- Covers two batteries and their main fuse on a site machine, and keeps dust, splashes and dropped tools off live terminals.
- Box: steel, open at the top, 524 × 218 mm outside, with 2 mm walls. Its upper edge is the datum.
- Fixing points: an M6 thread in the middle of each long wall, 11 mm below the edge.
- A hood is fastened to the front wall and reaches up to 24 mm below the edge.
- All terminals stay at least 20 mm below the edge.
- The box is welded and painted, so allow for 1 mm of error.
- It comes off a few times a year, for battery service.
- Yearly need: 150.

The lid is a shallow tray turned upside down, in 2 mm DC01. One laser-cut blank gets four folds on the brake, with no welding.

The lips stand 1.6 mm off the box all round. That takes up the box's error and its paint, and a spacer of the same thickness fills the gap at each screw. The lips are 22 mm high outside and end 19 mm below the box's edge. They cover the joint against splashes and stay 5 mm above the hood.

Each lip stops 5 mm short of the corner, which frees the brake tool. The small notch this leaves lies over the box's own walls and does not open into the battery space.

The top is unpierced, so nothing can fall through onto a terminal. Only two 6.6 mm holes are needed, one in each long lip, level with the M6 threads.

CAD program (build123d, mm):

```python
"""Battery lid. The origin is in the middle of the top's underside, 1 mm above the box's edge; BOX_TOP, LID_Z and LID_SCREW_Z are heights above the floor."""

from build123d import *

SHEET_T, SHEET_R = 2, 2
BOX_HALF, BOX_FRONT, BOX_REAR, BOX_TOP = 262, 178, 396, 466
BOX_Y = (BOX_FRONT + BOX_REAR) / 2
LID_GAP, LID_LIP, LID_Z, LID_SCREW_Z = 1.6, 22, BOX_TOP + 1, 455
NEAR = (1, 0, 0)
BACK = (0, 1, 0)
AHEAD = (0, -1, 0)
UP = (0, 0, 1)
STANDING = (Align.CENTER, Align.CENTER, Align.MIN)


def at(origin, z=UP, x=None):
    """A place whose z axis points along z."""
    z = Vector(z).normalized()
    return Plane(origin, x_dir=x or (BACK if abs(z.X) > 0.999 else Vector(NEAR) - z * z.X), z_dir=z).location


def outline(corners, plane=Plane.XY):
    """A closed sketch through corners (x, y) or (x, y, radius)."""
    if sum(a[0] * b[1] - a[1] * b[0] for a, b in zip(corners, [*corners[1:], corners[0]])) < 0:
        corners = corners[::-1]
    with BuildSketch(plane, mode=Mode.PRIVATE) as sketch:
        Polygon(*[c[:2] for c in corners], align=None)
        for c in corners:
            if len(c) > 2:
                fillet(sketch.vertices().sort_by_distance((*c[:2], 0))[0], c[2])
    return sketch.sketch


def inset(line, by):
    """The line moved to its left."""
    normals = [Vector(a[1] - b[1], b[0] - a[0]).normalized() for a, b in zip(line, line[1:])]
    shifts = [(m + n) * (by / (1 + m.dot(n))) for m, n in zip([normals[0], *normals], [*normals, normals[-1]])]
    return [(p[0] + s.X, p[1] + s.Y) for p, s in zip(line, shifts)]


def folded(line, thick, radius, plane):
    """The section of a sheet whose outside follows a line that turns left at each bend."""
    inner = inset(line, thick)[::-1]
    return outline([line[0], *[(*p, radius + thick) for p in line[1:-1]], line[-1], inner[0], *[(*p, radius) for p in inner[1:-1]], inner[-1]], plane)


def rod(start, way, d, length, mode=Mode.ADD):
    with Locations(at(start, way)):
        Cylinder(d / 2, length, align=STANDING, mode=mode)


def drill(start, way, d, depth):
    rod(start, way, d, depth, Mode.SUBTRACT)


x, y = BOX_HALF + LID_GAP + SHEET_T, BOX_REAR - BOX_Y + LID_GAP + SHEET_T
with BuildPart() as lid:
    for half, length, plane in ((x, y, Plane.XZ), (y, x, Plane.YZ)):
        line = [(half, SHEET_T - LID_LIP), (half, SHEET_T), (-half, SHEET_T), (-half, SHEET_T - LID_LIP)]
        extrude(folded(line, SHEET_T, SHEET_R, plane), length - SHEET_R - SHEET_T - 1, both=True)
    drill((0, y, LID_SCREW_Z - LID_Z), AHEAD, 6.6, 2 * y)

result = lid.part
```
